Needed: a hand-turned collar that locks a folding GPS mast upright on a quadcopter, and frees it without coming off. 5,000 a year.

- Datum: top plate's face, on the mast axis.
- Fixed pedestal: 12.4 mm in diameter, flat face at 10.35. On it stands a slotted post, 10 mm in diameter, up to 17.4.
- Hinge pin at 13. The mast swings from upright to level about it.
- Swivel above the hinge, part of the mast: M10 × 0.75 outside thread from 19.5 to 30.5, the top 1 mm of it chamfered.
- When freed, the collar stays on the swivel and must clear the pedestal as the mast folds.
- Room: the controller's case stands 10.6 mm from the axis.
- Finger force only; no rattle in flight.

The collar is a ring with a fine thread and a square clamping face, so it is turned, in 6061-T6, which is light and takes a fine thread.

Its skirt has a 10.2 mm bore and surrounds the post, so the mast cannot lean. Its lower face bears on the pedestal's rim, between 10.2 and 12.4 mm diameter. Tightening draws the swivel up against the hinge pin and takes out the play.

The thread runs from 17.8 to 29.5 and overlaps the swivel's by 10 mm when locked. Thirteen turns lift the collar 9.75 mm. Its lower face is then 7.1 mm from the pin, beyond the pedestal's 6.2 mm radius, so the mast folds freely. About 2 mm of full thread still holds it.

The outside is 15 mm, enough for fingers and clear of the controller. Above 17.5 it tapers to 11.2 mm, which saves weight where only the thread needs support.

CAD program (build123d, mm):

```python
"""Mast collar."""

from build123d import *

PIVOT_Z = 13
TONGUE_D = 5
HINGE_PLAY = 0.15
TONGUE_Z = PIVOT_Z - TONGUE_D / 2
PEDESTAL_Z = TONGUE_Z - HINGE_PLAY
SWIVEL_D = 10
COLLAR_D, COLLAR_KNEE, COLLAR_TOP, COLLAR_TOP_D = 15, 17.5, 29.5, 11.2
SKIRT_BORE, SKIRT_TOP = 10.2, 17.8


def turned(points):
    """A solid of revolution about z from its half section (r, z)."""
    with BuildPart() as body:
        with BuildSketch(Plane.XZ):
            Polygon(*points, align=None)
        revolve(axis=Axis.Z)
    return body.part


r = COLLAR_D / 2
with BuildPart() as collar:
    add(turned([(SKIRT_BORE / 2, PEDESTAL_Z), (r - 0.6, PEDESTAL_Z), (r, PEDESTAL_Z + 0.6), (r, COLLAR_KNEE), (COLLAR_TOP_D / 2, COLLAR_TOP),
                (SWIVEL_D / 2, COLLAR_TOP), (SWIVEL_D / 2, SKIRT_TOP), (SKIRT_BORE / 2, SKIRT_TOP)]))

result = collar.part
```
